Two thin plates form each landing leg of a drone, their inner faces 50 mm apart, and they lean over together when the foot is pushed fore and aft, across the gap. A web between them must stop this; both plates are 1.5 mm thick and have a facing slot, 8.2 x 2.4 mm, with its long side along the leg. Friction in a hard landing can push a foot, 230 mm below the lowest bolt that holds the leg, with about 54 N, three webs share the work in each leg, and 1,800 are needed a year, as light as possible and for dry outdoor use.

To keep the plates square to each other, the web needs long shoulders against them; a post would only hold their distance. It is a flat piece that fills the 50 mm gap and runs 34 mm along the leg, over four times the length of a slot.

A central tab on each side, 8 mm long and 1.5 mm high, passes through the plate and ends flush. The tab has 0.2 mm of play in length and 0.4 in thickness, which leaves room for epoxy.

I rout it from 2 mm phenolic laminate, which is light and glues well. The push has a long lever: 54 N x 230 mm / 50 mm is about 250 N of shear along the leg, or 83 N for each web if they share it evenly. Half the gap away, at each plate, that makes 2.1 N m. It bends the 34 x 2 mm section to 5 MPa, and pulls on the tab, 17 mm from the shoulder's end, with about 120 N, or 4 MPa on the 30 mm² of glue round it. Laminate and epoxy both bear that. A round cutter can't leave a sharp inside corner, so a 1.1 mm radius relief sits at each tab's root. Without it the shoulders would stand off the plates.

The part in build123d (millimetres):

```python
"""Leg rib. A web that lies along the leg and keeps its two plates from racking."""

from build123d import *

THIN_PLATE = 1.5
PLATE = 2
TAB_RELIEF_R = 1.1
LEG_GAP = 50
RIB_WIDE = 34
RIB_TAB = 8


def tabbed(length, gap, tabs, tab, through):
    """A plate, length along x, that fills a gap across y, with tabs through the plates on both sides and reliefs at their roots."""
    with BuildSketch() as outline:
        Rectangle(length, gap)
        with Locations([(x, 0) for x in tabs]):
            Rectangle(tab, gap + 2 * through)
            with GridLocations(tab + 2 * TAB_RELIEF_R, gap, 2, 2):
                Circle(TAB_RELIEF_R, mode=Mode.SUBTRACT)
    return outline.sketch


with BuildPart() as rib:
    extrude(tabbed(RIB_WIDE, LEG_GAP, [0], RIB_TAB, THIN_PLATE), PLATE)

result = rib.part
```
